- Sets how deep a picker's arm dips: it travels with the arm and lands on a fixed shock absorber's collar.
- Datum: the arm's centre line; z 0 is the landing face.
- Arm: section 30 mm in x by 40 mm in y, with a T-slot for M5 nuts along the middle of its +y face.
- Collar: 19 mm across flats, centred at x 0, y −39, on the side away from the slot. Blow: 730 N.
- Passing the stop near the end of the dip: a second absorber's tail, 14 mm across, at x 28, y −39, and a bundle of lines reaching to x −12.
- A cover's wall stands at y 33.8. It is open only behind x 9, and the setter's key comes in there from +y.
- At the deepest setting the underside of the arm's top plate lies at z 56, right over the stop.
- 300 a year.

The blow lands on one side of the arm, and the screws can be reached only from the other, so the stop reaches round the profile. It is a channel milled from 6061: a clamping plate at +y, a floor 9.5 mm thick past the arm's +x face, and a landing block at −y.

The plate is 8 mm thick, and its M5 heads end at y 33, just inside the cover. It is 56 mm tall to spread three screws. At 3 kN each and a friction of 0.15 they hold 1.35 kN against 730 N. The blow also tips the stop, with 730 N × 59 mm = 43 N m, and that tall plate keeps the pull on the top screw to about 0.7 kN.

The floor is twisted most, at about 20 MPa. The landing block slopes from 32 down to 14 mm at its tip to save weight. A notch from x 19 clears the second absorber, and the side at x −8 clears the lines.

CAD program (build123d, mm):

```python
"""Depth stop."""

import math
from build123d import *

PX = Vector(1, 0, 0)
PY = Vector(0, 1, 0)
CUT = Mode.SUBTRACT
CLEARANCE = {3: 3.4, 4: 4.5, 5: 5.5, 6: 6.6, 8: 9, 10: 11}
PROFILE_D = 40
DEPTH_STOP_H, DEPTH_STOP_T, DEPTH_SCREWS = 56, 8, [10.5 + 17.5 * k for k in range(3)]
DEPTH_STOP_X, DEPTH_STOP_PAD = (-8, 15.5, 19, 25), (-48, 14)  # it reaches round the profile, so that its screws face +y, where the key comes in


def arcs(circles, inset=0):
    """A face bounded by arcs (x, y, radius; negative if hollow) and the tangents between them, anticlockwise."""
    circles = [(Vector(x, y), r - inset) for x, y, r in circles]
    runs = []
    for (a, ra), (b, rb) in zip(circles, circles[1:] + circles[:1]):
        out = (b - a).normalized().rotate(Axis.Z, -math.degrees(math.acos((ra - rb) / (b - a).length)))
        runs.append((a + out * ra, b + out * rb))
    edges = []
    for (start, end), (following, _) in zip(runs, runs[1:] + runs[:1]):
        edges.append(Edge.make_line(start, end))
        if (following - end).length > 1e-6:
            edges.append(Edge.make_tangent_arc(end, end - start, following))
    return Face(Wire(edges))


def outline(corners):
    """A face through corners (x, y), or (x, y, radius) where they are rounded, anticlockwise."""
    points, circles = [Vector(c[0], c[1]) for c in corners], []
    for k, corner in enumerate(corners):
        back, on = (points[k - 1] - points[k]).normalized(), (points[(k + 1) % len(points)] - points[k]).normalized()
        r = corner[2] if len(corner) > 2 else 0
        centre = points[k] + (back + on) * (r / abs(back.cross(on).Z)) if r else points[k]
        circles.append((centre.X, centre.Y, math.copysign(r, on.cross(back).Z)))
    return arcs(circles)


def block(x, y, z, mode=Mode.ADD):
    add(Solid.make_box(max(x) - min(x), max(y) - min(y), max(z) - min(z), Plane((min(x), min(y), min(z)))), mode=mode)


def holes(d, places, way, depth):
    add([Solid.make_cylinder(d / 2, depth, Plane(Vector(at), z_dir=way)) for at in places], mode=CUT)


(left, floor, notch, right), (front, pad), d = DEPTH_STOP_X, DEPTH_STOP_PAD, PROFILE_D / 2
with BuildPart() as stop:
    side = outline([(front, 0), (d + DEPTH_STOP_T, 0), (d + DEPTH_STOP_T, DEPTH_STOP_H), (d - 4, DEPTH_STOP_H), (front, pad)])
    extrude(Plane.YZ.offset(left) * side, right - left, dir=PX)
    block((left, floor), (-d - 0.5, d), (0, DEPTH_STOP_H), CUT)
    block((notch, right), (front, front + 19), (0, DEPTH_STOP_H), CUT)  # clears a shock absorber's tail
    holes(CLEARANCE[5], [(0, d, z) for z in DEPTH_SCREWS], PY, DEPTH_STOP_T)

result = stop.part
```
